- Joins the output cup of a robot's last gear to the tool flange, and holds one side of the tool bearing's inner ring.
- Datum: the cup's mounting face; distances run toward the tool.
- Cup: boss 17.5 mm across and 2.5 thick, bore 7; six M2 screws on a 12.5 mm circle and two 2 mm dowels on 13.5, all passing on into the tool flange.
- Bearing: 25 x 41 x 8, its near face at 1.5 mm. Only the inner ring may be touched, up to 30 mm across.
- Tool flange: enters the bearing from the other side, ends at 6.2 mm, and has the M2 threads.
- The screws must clamp the bearing's inner ring.
- Torque 8.3 N m at peak, reversing.
- 200 a year.

Three things have to share one axis, so everything is turned in line. A 6.98 mm spigot, 2 mm long, centres the cup. A 29 mm collar, 1.5 mm thick, bears on the bearing's inner ring. A 24.99 mm journal fills its bore.

The journal ends at 6.0 mm, 0.2 short of the tool flange. The screws therefore close on the bearing ring and not on each other's faces.

The torque goes through the dowels: 8.3 / 0.0135 = 615 N each, 196 MPa in a 2 mm pin. Their holes are reamed through the ring's full 6 mm to spread that load.

Six M2 screws pull about 8 kN through a collar only 1.5 mm thick. I want it stiff, so the ring is 42CrMo4 and not aluminium.

The part in build123d (millimetres):

```python
"""Flange ring. The cup's mounting face, the datum, lies at z = 53.2; z runs toward the tool."""

import math
from collections import namedtuple
from build123d import *

def polar(r, angle, centre=(0, 0)):
    return centre[0] + r * math.cos(math.radians(angle)), centre[1] + r * math.sin(math.radians(angle))


def ring(pcd, count, first=0, centre=(0, 0)):
    return [polar(pcd / 2, first + 360 * k / count, centre) for k in range(count)]


def lathe(profile):
    """A profile of (diameter, z) revolved about z."""
    return Solid.revolve(Face(Wire.make_polygon([(d / 2, 0, z) for d, z in profile])), 360, Axis.Z)


UP = Location()


def on(frame, places, z=0):
    return [frame * Pos(x, y, z) for x, y in places]


def rod(d, z0, z1):
    return Pos(0, 0, min(z0, z1)) * Solid.make_cylinder(d / 2, abs(z1 - z0))


def tablet(width, height, radius, centre=(0, 0)):
    face = Face.make_rect(width, height)
    return Pos(*centre) * face.fillet_2d(radius, face.vertices())


PITCH = {2: 0.4, 2.5: 0.45, 3: 0.5, 4: 0.7, 5: 0.8, 6: 1}
CLEAR = {2: 2.4, 2.5: 2.9, 3: 3.4, 4: 4.5, 5: 5.5, 6: 6.6}
LEAD_IN = 0.4
SLIP = 0.02
Cut = namedtuple("Cut", "kind at size depth through")


def cuts(kind, frames, size, depth, through=False):
    """Features that go down the frames' z. drill, ream, spot (flat-bottomed) and seat (bored H7) have a diameter, tap a thread size,
    round a diameter or (diameter, island), and pocket and face (width, height, corner radius)."""
    return [Cut(kind, at, size, depth, through) for at in (frames if isinstance(frames, list) else [frames])]


def core_d(cut):
    """The drill that goes before a tap or a reamer."""
    return round(cut.size - 0.2, 1) if cut.kind == "ream" else round(cut.size - (PITCH[cut.size] if cut.kind == "tap" else 0), 2)


def drilled(cut):
    """How deep a blind tapped or reamed hole is drilled."""
    return cut.depth + (0 if cut.through else 3 * PITCH[cut.size] if cut.kind == "tap" else 1.5)


def cutter(cut):
    kind, at, size, depth, through = cut
    if kind in ("pocket", "face"):
        return at * Solid.extrude(tablet(*size), (0, 0, -depth))
    if kind == "round" and isinstance(size, tuple):
        return at * lathe([(size[1], 0), (size[0], 0), (size[0], -depth), (size[1], -depth)])
    if kind == "seat":
        return at * lathe([(0, 0), (size + 2 * LEAD_IN, 0), (size, -LEAD_IN), (size, -depth), (0, -depth)])
    if kind in ("tap", "ream") and not through:
        core = core_d(cut)
        return at * lathe([(0, 0), (size, 0), (size, -depth), (core, -depth), (core, -drilled(cut)), (0, -drilled(cut))])
    return at * rod(size, 0, -depth)


def machined(blank, features, rooms=()):
    with BuildPart() as piece:
        add(blank)
        for room in rooms:
            add(room, mode=Mode.SUBTRACT)
        for kind in ("face", "pocket", "round", "seat", "spot", "drill", "ream", "tap"):
            if tools := [cutter(cut) for cut in features if cut.kind == kind]:
                add(tools, mode=Mode.SUBTRACT)
    return piece.part


Round = namedtuple("Round", "outside inside features", defaults=((), ()))  # a turned piece: profiles of (diameter, z), both with z rising


def steps(start, *rest):
    """A stepped profile: from z = start, each (diameter, z) runs on to that z."""
    points = []
    for d, z in rest:
        points += [(d, points[-1][1] if points else start), (d, z)]
    return points


def section(piece):
    """The half section of a turned piece as (radius, z), with its outer corners broken, but for those of a drilled hole."""
    inside = list(piece.inside) or [(0, piece.outside[0][1]), (0, piece.outside[-1][1])]
    loop, points = [Vector(d / 2, z) for d, z in [*piece.outside, *inside[::-1]]], []
    for k, (before, here, after) in enumerate(zip(loop[-1:] + loop, loop, loop[1:] + loop[:1])):
        a, b = before - here, after - here
        size = min(LEAD_IN, a.length / 3, b.length / 3)
        if here.X > (0 if k < len(piece.outside) else 4) and b.cross(a).Z > 0.99 * a.length * b.length and size > 0.15:
            points += [here + v.normalized() * round(size, 1) for v in (a, b)]
        else:
            points.append(here)
    return [(round(p.X, 3), round(p.Y, 3)) for p in points]


Cup = namedtuple("Cup", "od width pcd screw low pitch_d boss bore boss_pcd boss_screw shaft pin_pcd")  # strain-wave component set with a plain wave generator
CUP11 = Cup(40, 5, 35, 2.5, 17.2, 27.94, 17.5, 7, 12.5, 2, 5, 13.5)
CUP_SCREWS = 6
BEARING = {"6812": (60, 78, 10), "6808": (40, 52, 7), "6806": (30, 42, 7), "6803": (17, 26, 5), "626": (6, 19, 6),
           "MR148": (8, 14, 4), "MR84": (4, 8, 3), "6710": (50, 62, 6), "RB2508": (25, 41, 8)}


def cup_dowels(cup):
    """Two dowels, as thick as the screws, carry the torque out of the boss."""
    return ring(cup.pin_pcd, 2, 90)


J6_SEAT = 36
J6_OUT = J6_SEAT + CUP11.low
TOOL_BEARING = J6_OUT + 1.5
TOOL_COLLAR, RING_END = 29, J6_OUT + 6  # the shoulders on both sides of the tool bearing's inner ring; the flange ring's end inside it
TOOL_JOURNAL = BEARING["RB2508"][0] - 0.01
FLANGE_RING = Round(steps(J6_OUT - 2, (CUP11.bore - SLIP, J6_OUT), (TOOL_COLLAR, TOOL_BEARING), (TOOL_JOURNAL, RING_END)), (),
                    cuts("drill", on(UP, ring(CUP11.boss_pcd, CUP_SCREWS), RING_END), CLEAR[CUP11.boss_screw], RING_END - J6_OUT, True)
                    + cuts("ream", on(UP, cup_dowels(CUP11), RING_END), CUP11.boss_screw, RING_END - J6_OUT, True))  # the flexspline's seat
piece = FLANGE_RING

with BuildPart() as blank:
    with BuildSketch(Plane.XZ):
        Polygon(*section(piece), align=None)
    revolve(axis=Axis.Z)

result = machined(blank.part, piece.features)
```
